- Stiffens a robot's sheet deck under the foot of its camera mast. One beam lies ahead of the mast and one behind, both across the robot.
- Datum: the robot's middle plane and the deck's underside.
- Deck: 3.04 mm aluminium sheet, carried by the hull's walls, whose inner faces are 192.6 mm either side. Screws hold it to their flanges 216 mm either side.
- Mast foot: M8 holes 97 mm either side.
- Load: a 300 N shove at the cameras becomes 545 N up or down at each of those holes.
- Room below the deck: 32 mm, down to the motors' plugs.
- Inside a dry hull; 200 a year.

The sheet alone is too limp: a strip as wide as the 220 mm foot has a second moment of 515 mm⁴. A 25.4 mm square tube with 2 mm walls has 16,700 mm⁴ and still clears the plugs.

It is stock 6061-T6 tube, sawn to 376 mm, which leaves 4.6 mm to the hull wall at each end. Besides the mast bolts, two more M8 bolts sit 174 mm out, close to the walls that carry the deck.

Each bolt's head goes through a 14 mm hole in the lower wall and bears inside on the upper one, so tightening can't crush the tube.

The weakest section is at the mast bolts, where both walls are pierced. With the lever taken from the deck's screws, it sees up to 545 N × 119 mm = 65 N m, or about 85 MPa; 6061-T6 yields at 240 MPa.

CAD program (FreeCAD, mm):

```python
"""Deck beam, drawn upside down: the origin is in the tube's middle, and the face at z = -12.7 lies against the deck."""

import FreeCAD as App
import Part
from FreeCAD import Vector

CLEAR = {3: 3.4, 4: 4.5, 5: 5.5, 6: 6.6, 8: 9, 10: 11}
BOX_TUBE, BOX_WALL = 25.4, 2  # the square tube's side and wall
DECK_BEAM_L, DECK_BEAM_END = 376, 174
MAST_BOLT_PITCH = 194
Z = Vector(0, 0, 1)

SIDES = (-1, 1)
# box tube along y; the screws' heads pass through its wall at +z, which is the lower one once fitted
BOLTS = (MAST_BOLT_PITCH / 2, DECK_BEAM_END)
HEAD = 14


def beam_holes():
    return [
        Part.makeCylinder(d / 2, depth, Vector(0, s * y, BOX_TUBE / 2), -Z)
        for s in SIDES
        for y in BOLTS
        for d, depth in ((CLEAR[8], BOX_TUBE), (HEAD, BOX_WALL))
    ]


def box_along_y(side):
    return Part.makeBox(side, DECK_BEAM_L, side, Vector(-side / 2, -DECK_BEAM_L / 2, -side / 2))


tube = box_along_y(BOX_TUBE)
tube = tube.makeFillet(BOX_WALL, [e for e in tube.Edges if abs(e.Length - DECK_BEAM_L) < 1e-6])
tube = tube.cut(box_along_y(BOX_TUBE - 2 * BOX_WALL))
for hole in beam_holes():
    tube = tube.cut(hole)

result = tube
Part.show(result)
```
